The last and fastest shaft of a toy's clockwork carries a friction brake and turns about 58 times a second. Positions run along the shaft from the midpoint between the motor plates.

- Plates: inner faces at ±5.2, 0.5 mm thick, with plain 1.3 mm holes, oiled.
- Driving wheel: 40 teeth, module 0.3, 20°, profile shift −0.3, at −4.2 to −3.8, its axis 7.2 mm away. This shaft must turn five times as fast.
- Brake carrier: zinc, 0.9 mm thick, from 1.3 to 2.2, to be fixed so that it can't turn on the shaft. Its hole can be cast to any shape.
- Brake drum: the shaft passes a 4 mm hole in its floor, near 0.6.
- Torque under 0.3 N mm.
- End play of 0.1 to 0.2 mm at each side.
- One per toy, 20,000 a year.

Friction matters most on the fastest shaft, so the pivots are thin: at 1.2 mm they rub at π × 1.2 × 58 = 220 mm/s. Brass runs well in oiled steel holes and cuts easily. Shaft, pivots and teeth are one piece, turned and then hobbed, so the teeth need no press fit.

Five times the speed of a 40-tooth wheel means eight teeth. With so few, I shift the profile by +0.3, which matches the wheel and thickens the roots. The teeth are 3.2 mm over their tips and pass the drum's hole with 0.4 mm to spare.

They run from the shaft's shoulder right up to the carrier, though the wheel needs only 0.4 mm, because the carrier's seat is the same teeth turned down to 2.5 mm. That gives a spline without a second hobbing, and its end is staked over. The shoulders at ±5.05 leave 0.15 mm of end play on each side.

The model, in CadQuery:

```python
"""Governor pinion."""

import math
import cadquery as cq

MODULE, TEETH = 0.3, 8
SHIFT = 0.3
PRESSURE_ANGLE = 20
FRAME_X = 5.2
END_FLOAT = 0.15
PIVOT_END = 6.1
PIVOT_D = 1.2
STUB_H, STAKE_T, PINION_HUB_D = 0.35, 0.2, 1.7
CARRIER_X = 1.3
CARRIER_T = 0.9


def polar(length, angle):
    return (length * math.cos(math.radians(angle)), length * math.sin(math.radians(angle)))


SHOULDER_X = FRAME_X - END_FLOAT


def turned(steps, lead=0.2):
    """A shaft along z from steps (diameter, from, to), with a lead-in at each end."""
    corners = [(d / 2, z) for d, *zs in steps for z in zs]
    (r0, z0), (r1, z1) = corners[0], corners[-1]
    corners = [(0, z0), (r0 - lead, z0), (r0, z0 + lead), *corners[1:-1], (r1, z1 - lead), (r1 - lead, z1), (0, z1)]
    return cq.Workplane("XZ").polyline(corners).close().revolve(360, (0, 0, 0), (0, 1, 0))


def gear_radii(module, teeth, shift):
    """Root and tip."""
    return module * (teeth / 2 + shift - 1.25), module * (teeth / 2 + shift + 1)


def gear(module, teeth, shift, root, tip, start_z, end_z):
    """Involute teeth, the first on +x."""
    pitch, pressure = module * teeth / 2, math.radians(PRESSURE_ANGLE)
    base = pitch * math.cos(pressure)
    thickness = module * (math.pi / 2 + 2 * shift * math.tan(pressure))

    def flank(r, tooth, side):
        roll = math.acos(min(base / r, 1))
        half = thickness / (2 * pitch) + math.tan(pressure) - pressure - math.tan(roll) + roll
        return polar(r, 360 * tooth / teeth + side * math.degrees(half))

    start = max(root, base)
    middle = (start + tip) / 2
    profile = cq.Workplane("XY", origin=(0, 0, start_z)).moveTo(*flank(root, 0, -1))
    for k in range(teeth):
        if start > root:
            profile = profile.lineTo(*flank(start, k, -1))
        profile = (
            profile.threePointArc(flank(middle, k, -1), flank(tip, k, -1))
            .threePointArc(polar(tip, 360 * k / teeth), flank(tip, k, 1))
            .threePointArc(flank(middle, k, 1), flank(start, k, 1))
        )
        if start > root:
            profile = profile.lineTo(*flank(root, k, 1))
        profile = profile.threePointArc(polar(root, 360 * (k + 0.5) / teeth), flank(root, k + 1, -1))
    return profile.close().extrude(end_z - start_z)


GOVERNOR_TEETH = (-SHOULDER_X, CARRIER_X)
PINION_SHAFT = [(PIVOT_D, -PIVOT_END, -SHOULDER_X), (PINION_HUB_D, -SHOULDER_X, SHOULDER_X), (PIVOT_D, SHOULDER_X, PIVOT_END)]

root, tip = gear_radii(MODULE, TEETH, SHIFT)
stub_radius = root + STUB_H
seat_end = CARRIER_X + CARRIER_T

shaft = turned(PINION_SHAFT)
teeth = gear(MODULE, TEETH, SHIFT, root, tip, *GOVERNOR_TEETH)
# A pinion's teeth, turned down to a splined seat.
seat = gear(MODULE, TEETH, SHIFT, root, stub_radius, CARRIER_X, seat_end)
# The head that is staked over the seat.
head = cq.Workplane("XY", origin=(0, 0, seat_end)).circle(stub_radius + 0.6 * MODULE).extrude(STAKE_T)

result = shaft.union(teeth).union(seat).union(head)
```
